The tool flange of a welding robot turns in a crossed roller bearing, 60 × 90 × 13, whose outer ring is split. I need the ring that clamps this outer ring and carries the outermost seal, 70 × 80 × 7.

Datum is the bearing's exposed face, positive outward. The nose round it has a recess 114.1 mm across, whose floor lies 0.2 mm below that face and whose rim is at +11. Six M4 screws on a 102 mm circle pass through our ring and the nose into the wrist. The turning flange is 70 mm across here, and has an 80 mm head that starts at +12. The bearing's inner ring must stay free. Hard moves tilt the flange with about 51 N m. Spatter and dust land right on this face. One per robot, so 800 a year.

The ring has to press on the bearing and not on the recess, and the 0.2 mm step makes sure of that. It also means the screws, at 51 mm radius, pull outside the contact at 41 to 45 mm and try to dish the ring. So it is steel, C45, about three times as stiff as aluminium, and fills the full 11 mm of height.

51 N m of tilt adds about 330 N to the most loaded of six screws. Their seats lie 4.5 mm deep, with 6.5 mm of steel under them, so the 4 mm heads end 0.5 mm below the face. Spatter can still fill their open sockets, so these are filled with silicone sealant once the screws are tight.

It is turned from tube, 114 mm outside. From the outer face, an 80 mm seat takes the seal, a 76 mm lip stops it, and the last millimetre opens to 82 mm, so that only the outer ring is touched.

The part in CadQuery (millimetres):

```python
"""Seal retainer. z = 0 is its outer face, the brief's +11; z runs inward, to the bearing's exposed face at z = 11."""

import cadquery as cq

LEAD_IN = 0.5
CLEAR = {4: 4.5}
ROLLER_60 = (60, 90, 13)
SEAL_70 = (70, 80, 7)
NOSE_END = -102
ROLLER_TOP = -78
NOSE_BOLTS = (102, 6, 4)
circle, count, thread = NOSE_BOLTS

height = ROLLER_TOP - ROLLER_60[2] - NOSE_END  # its whole height lies behind the bearing's outer ring
RETAINER_SEAT = 4.5

r_out = 114 / 2
r_seal, seal_top = SEAL_70[1] / 2, SEAL_70[2]
r_lip, lip_top = 76 / 2, seal_top + 3
r_mouth = 82 / 2

# The (radius, z) lines of the outside and the bore, with their edges chamfered.
outside = [
    (r_out - LEAD_IN, 0),
    (r_out, LEAD_IN),
    (r_out, height - LEAD_IN),
    (r_out - LEAD_IN, height),
]
inside = [
    (r_seal + LEAD_IN, 0),
    (r_seal, LEAD_IN),
    (r_seal, seal_top),
    (r_lip + LEAD_IN, seal_top),
    (r_lip, seal_top + LEAD_IN),
    (r_lip, lip_top - LEAD_IN),
    (r_lip + LEAD_IN, lip_top),
    (r_mouth, lip_top),
    (r_mouth, height - LEAD_IN),
    (r_mouth + LEAD_IN, height),
]

result = (
    cq.Workplane("XZ")
    .polyline(outside + inside[::-1])
    .close()
    .revolve(360, (0, 0, 0), (0, 1, 0))
    # seats for screw heads, sunk from the outer face
    .faces("<Z")
    .workplane(origin=(0, 0, 0))
    .polarArray(circle / 2, 0, 360, count)
    .cboreHole(CLEAR[thread], 7.5, RETAINER_SEAT)
)
```
